Inside each joint of a robot arm, five 2 mm leads run through a turning tube and twist by 270° each way. This part holds their still end at a circuit board, so that neither twist nor pull reaches the crimps behind it. The board is 1.6 mm thick, with its front at z = 0 and a 13 mm square hole on the axis with 3 mm corner radii. The tube's end turns 4.5 mm in front of it, and its smallest bore is 10 mm.

Behind the board the leads arch over at 6 mm radius to a plug on the +x side, whose mouth is at least 14 mm from the axis. A fitter pushes the part in from behind by hand and then threads the leads, which already carry small crimped contacts. Some gear grease may reach it, and the joint runs warm. Yearly demand is 1,800.

Twist has to end in the board, so the part must grip both the leads and the hole. Nitrile rubber does this without screws and stands grease. It is pressed in a mould, with two slides for the neck.

The neck is a 13.4 mm square, slightly tight in the hole, and its corners keep it from turning. In front, a barb tapers from 16 to 12 mm, so it pushes through from behind and then catches on the hole's flat sides. An 18 mm flange, 1.2 mm thick, stops it at the back.

Five holes of 1.7 mm squeeze the 2 mm leads over 3.5 mm of length, and the front stays 1 mm clear of the turning tube. The holes lie on a 6 mm circle, so the leads keep 1 mm from the smallest bore. They spread over 200° about the side away from the plug, which gives the arch more room. A dish in the back, 9 to 11 mm wide, lets the leads begin to bend before they leave the rubber.

The model, in CadQuery:

```python
"""Lead anchor."""

import cadquery as cq

LEAD = 0.5  # height of the barb's straight edge, before its taper
BOARD_T = 1.6
INSERT_HOLE = 1.7
TRUNK = [("red", 0), ("black", 1), ("grey", 2.5), ("green", 4), ("orange", 5)]  # motor supply, 0 V, twisted bus pair, earth, safe supply; each with its pin, counted from 0
ANCHOR_W, ANCHOR_CORNER, ANCHOR_TIGHT = 13, 3, 0.4  # the lead anchor's square hole in the drive board, which keeps it from turning
ANCHOR_T = 3.5
ANCHOR_CIRCLE = 6
ANCHOR_STEP = 50
ANCHOR_NOSE, ANCHOR_BARB, ANCHOR_FLANGE, ANCHOR_DISH = 12, 16, (18, 1.2), (9, 11)


def turned(outline):
    """A piece that is round about z, from its half section (r, z)."""
    return cq.Workplane("XZ").polyline(outline).close().revolve(360, (0, 0, 0), (0, 1, 0))


def anchor_holes(anchor):
    """One for each lead of the trunk, in the plug's order; the plug lies toward +x."""
    return (
        anchor.copyWorkplane(cq.Workplane("XY", origin=(0, 0, ANCHOR_T)))
        .polarArray(ANCHOR_CIRCLE / 2, 180 - 2 * ANCHOR_STEP, ANCHOR_STEP, len(TRUNK), fill=False)
        .hole(INSERT_HOLE)
    )


def anchor_dish():
    back = -BOARD_T - ANCHOR_FLANGE[1]
    return [(0, 0), (ANCHOR_DISH[0] / 2, 0), (ANCHOR_DISH[1] / 2, back), (0, back)]


def make_lead_anchor():
    """A rubber grommet in the drive board, whose front is z = 0. It holds the fixed end of the leads' twisting length, so that their bend and their crimps lie still."""
    barb = turned([(0, 0), (ANCHOR_BARB / 2, 0), (ANCHOR_BARB / 2, LEAD), (ANCHOR_NOSE / 2, ANCHOR_T), (0, ANCHOR_T)])
    flange = cq.Workplane("XY", origin=(0, 0, -BOARD_T)).circle(ANCHOR_FLANGE[0] / 2).extrude(-ANCHOR_FLANGE[1])
    anchor = (
        cq.Workplane("XY")
        .rect(ANCHOR_W + ANCHOR_TIGHT, ANCHOR_W + ANCHOR_TIGHT)
        .extrude(-BOARD_T)
        .edges("|Z")
        .fillet(ANCHOR_CORNER + ANCHOR_TIGHT / 2)
        .union(barb)
        .union(flange)
        .cut(turned(anchor_dish()))
    )
    return anchor_holes(anchor)


result = make_lead_anchor()
```
